This piece turns and travels inside a faucet's fixed nut and carries the rubber washer that shuts the water. Depths are from its top end, tap fully open.

- Handle: 16-point V serration, 90 degrees, 9.0 over points, 7.6 at roots, 7.8 long; 8-32 screw on the axis.
- Nut: left-hand, two starts, pitch 3, 30 degree form, bore 10.6, root 12.7, from 12.9 to 21.2. The spindle enters from below.
- Smooth bore 13.0 from 22.4 to 31.8, to be sealed with a 9 x 2.5 O-ring; then a mouth, 30 degrees to the axis, reaching 15.0 at 33.5, which ends the opening.
- Washer: 13.2 (spares 12.7), 3 thick, outer face at 36.9, held by an 8-32 screw reaching 6.9 past its back.

It moves 4.3 down. Loads: 5 N m, 150 N sideways at the top, 8.6 bar. Drinking water, lead 0.25% at most. 50,000 a year, cheap.

I turn it from brass C69300 bar and mill the splines. This brass meets the lead limit, cuts freely and resists dezincification; C260 also meets the limit, but cuts poorly and can lose its zinc to the water. A 7.4 mm neck, just under the spline root, lets the cutter run out. With the handle's tapped hole inside, it sees 70 MPa of shear at 5 N m.

The drive thread is 12.4 mm over its crests and 10.3 at the root, 0.15 mm clear of the nut a side, and ends in a 10.1 mm relief. The 12.9 mm piston has a 9.0 mm groove floor, so the bore squeezes the ring 20%. The groove is 3.3 mm wide, which the ring fills to 74%.

A 30 degree cone then widens to a 14.7 mm foot. It lands on the mouth and cannot pass the bore. The foot's cup is 13.0 mm wide and 1.3 deep: it grips the 13.2 mm washer, takes the spare, and keeps the rubber from spreading. Both tapped holes are blind with solid metal between them, so no water passes along the axis.

CAD program (FreeCAD, mm):

```python
"""Spindle. z runs down from its top end.

The bonnet is the fixed nut; BONNET_L, BORE_Z and MOUTH_Z are depths below the nut's own top face.
"""

import FreeCAD as App
import Part
from FreeCAD import Vector
from math import radians, tan

EDGE = 0.2  # broken edges
BONNET_L = 20.6
BORE_D, BORE_Z = 13.0, 9.5  # sealing bore
MOUTH_D, MOUTH_ANGLE = 15.0, 30  # its cone leads the O-ring in, and is the back seat that ends the opening
MOUTH_SLOPE = 2 * tan(radians(MOUTH_ANGLE))  # diameter per length
MOUTH_Z = BONNET_L - (MOUTH_D - BORE_D) / MOUTH_SLOPE
DRIVE_D, DRIVE_ROOT_D = 12.4, 10.3
DRIVE_PITCH, STARTS, DRIVE_ANGLE = 3.0, 2, 30
DRIVE_TIP = 1.2  # width of the groove's floor
LEAD = STARTS * DRIVE_PITCH
SPINDLE_L = 35.2
STAND_OUT = 12.9  # above the bonnet, fully open
SPLINES, SPLINE_D, SPLINE_ROOT_D, SPLINE_L, SPLINE_ANGLE = 16, 9.0, 7.6, 7.8, 90  # 16-point V serration for the handle
TIP_D, TIP_L = 6.6, 1.4
STEM_D, STEM_END, CONE_L = 7.4, 9.1, 1.7
GROOVE_Z = 12.1  # where a groove of the drive thread passes the +x side
PISTON_D, PISTON_Z = BORE_D - 0.1, STAND_OUT + BORE_Z + 0.3  # clear of the bore's end
FOOT_D = 14.7
BACK_Z, FOOT_Z = (STAND_OUT + MOUTH_Z + (d - BORE_D) / MOUTH_SLOPE for d in (PISTON_D, FOOT_D))  # cone on the back seat
RELIEF_D, RELIEF_L = 10.1, 3.2  # run-out of the drive thread
RELIEF_Z, RELIEF_CHAMFER = PISTON_Z - RELIEF_L, (DRIVE_D - RELIEF_D) / 2
GLAND_D, GLAND_W, GLAND_Z = 9.0, 3.3, PISTON_Z + 1.4  # O-ring groove
CUP_D, CUP_DEPTH = 13.0, 1.3  # grips the washer's rim; a spare of trade size 00 (12.7) drops in
CUP_Z = SPINDLE_L - CUP_DEPTH
TAP_D = 4.166
TAP_DRILL, DRILL_POINT, SINK_D = 3.45, 118, 4.6
POINT_L = TAP_DRILL / 2 / tan(radians(DRILL_POINT / 2))
HANDLE_TAP, HANDLE_HOLE = 10.5, 13.0
WASHER_TAP, WASHER_HOLE = 10.0, 12.5


def rim(body, d, z):
    """The circular edge of diameter d at z."""
    return [e for e in body.Edges if isinstance(e.Curve, Part.Circle)
            and abs(2 * e.Curve.Radius - d) + abs(e.Curve.Center.z - z) < 0.001]


def profile(points):
    """A closed wire through (x, z) points."""
    return Part.makePolygon([Vector(x, 0, z) for x, z in points + points[:1]])


def turned(points):
    """A profile of (radius, z) points, revolved about the z axis."""
    return Part.Face(profile(points)).revolve(Vector(0, 0, 0), Vector(0, 0, 1), 360)


def helical_grooves(floor_d, crest_d, tip, angle, lead, pitch, z_first, z_last):
    """A thread's grooves, one for each start, in whole turns; a negative lead is left-handed."""
    mouth_d = crest_d + (crest_d - floor_d) / 10
    mouth = tip + abs(mouth_d - floor_d) * tan(radians(angle / 2))
    turns = int((z_last - z_first) / abs(lead)) + 1
    helix = Part.makeLongHelix(abs(lead), turns * abs(lead), floor_d / 2, 0, lead < 0)
    section = profile([(floor_d / 2, -tip / 2), (mouth_d / 2, -mouth / 2), (mouth_d / 2, mouth / 2), (floor_d / 2, tip / 2)])
    groove = helix.makePipeShell([section], True, True)
    return [groove.translated(Vector(0, 0, z_first + k * pitch)) for k in range(round(abs(lead) / pitch))]


def tapped_hole(thread_l, hole_l):
    """A blind, countersunk 8-32 hole from z = 0 toward larger z."""
    return turned([(0, 0), (SINK_D / 2, 0), (TAP_D / 2, (SINK_D - TAP_D) / 2), (TAP_D / 2, thread_l),
                   (TAP_DRILL / 2, thread_l), (TAP_DRILL / 2, hole_l), (0, hole_l + POINT_L)])


grooves = helical_grooves(DRIVE_ROOT_D, DRIVE_D, DRIVE_TIP, DRIVE_ANGLE, -LEAD, DRIVE_PITCH, GROOVE_Z - 3 * DRIVE_PITCH, RELIEF_Z)
holes = [
    tapped_hole(HANDLE_TAP, HANDLE_HOLE),
    tapped_hole(WASHER_TAP, WASHER_HOLE).rotated(Vector(0, 0, 0), Vector(1, 0, 0), 180).translated(Vector(0, 0, CUP_Z)),
]

# head, neck, drive thread and relief
spindle = turned([(0, 0), (TIP_D / 2, 0), (SPLINE_D / 2, TIP_L), (SPLINE_D / 2, SPLINE_L), (STEM_D / 2, SPLINE_L),
                  (STEM_D / 2, STEM_END), (DRIVE_D / 2, STEM_END + CONE_L), (DRIVE_D / 2, RELIEF_Z - RELIEF_CHAMFER),
                  (RELIEF_D / 2, RELIEF_Z), (RELIEF_D / 2, PISTON_Z), (0, PISTON_Z)])
spindle = spindle.makeChamfer(EDGE, rim(spindle, SPLINE_D, SPLINE_L))
for groove in grooves:
    spindle = spindle.cut(groove)

# V splines
depth = (SPLINE_D - SPLINE_ROOT_D) / 2 + 0.1  # runs out past the crests
width = depth * tan(radians(SPLINE_ANGLE / 2))
root = Vector(SPLINE_ROOT_D / 2, 0, 0)
notch = Part.Face(Part.makePolygon([root, root + Vector(depth, -width, 0), root + Vector(depth, width, 0), root]))
notch = notch.extrude(Vector(0, 0, SPLINE_L))
notches = [notch.rotated(Vector(0, 0, 0), Vector(0, 0, 1), k * 360 / SPLINES) for k in range(SPLINES)]
spindle = spindle.cut(notches)

# piston with the O-ring groove, and foot with the washer cup
piston = turned([(0, PISTON_Z), (PISTON_D / 2, PISTON_Z), (PISTON_D / 2, GLAND_Z), (GLAND_D / 2, GLAND_Z),
                 (GLAND_D / 2, GLAND_Z + GLAND_W), (PISTON_D / 2, GLAND_Z + GLAND_W), (PISTON_D / 2, BACK_Z),
                 (FOOT_D / 2, FOOT_Z), (FOOT_D / 2, SPINDLE_L), (CUP_D / 2, SPINDLE_L), (CUP_D / 2, CUP_Z), (0, CUP_Z)])
for z in (PISTON_Z, GLAND_Z, GLAND_Z + GLAND_W):
    piston = piston.makeChamfer(EDGE, rim(piston, PISTON_D, z))
for d in (FOOT_D, CUP_D):
    piston = piston.makeChamfer(EDGE, rim(piston, d, SPINDLE_L))
spindle = spindle.fuse(piston)

for hole in holes:
    spindle = spindle.cut(hole)

result = spindle
Part.show(result)
```
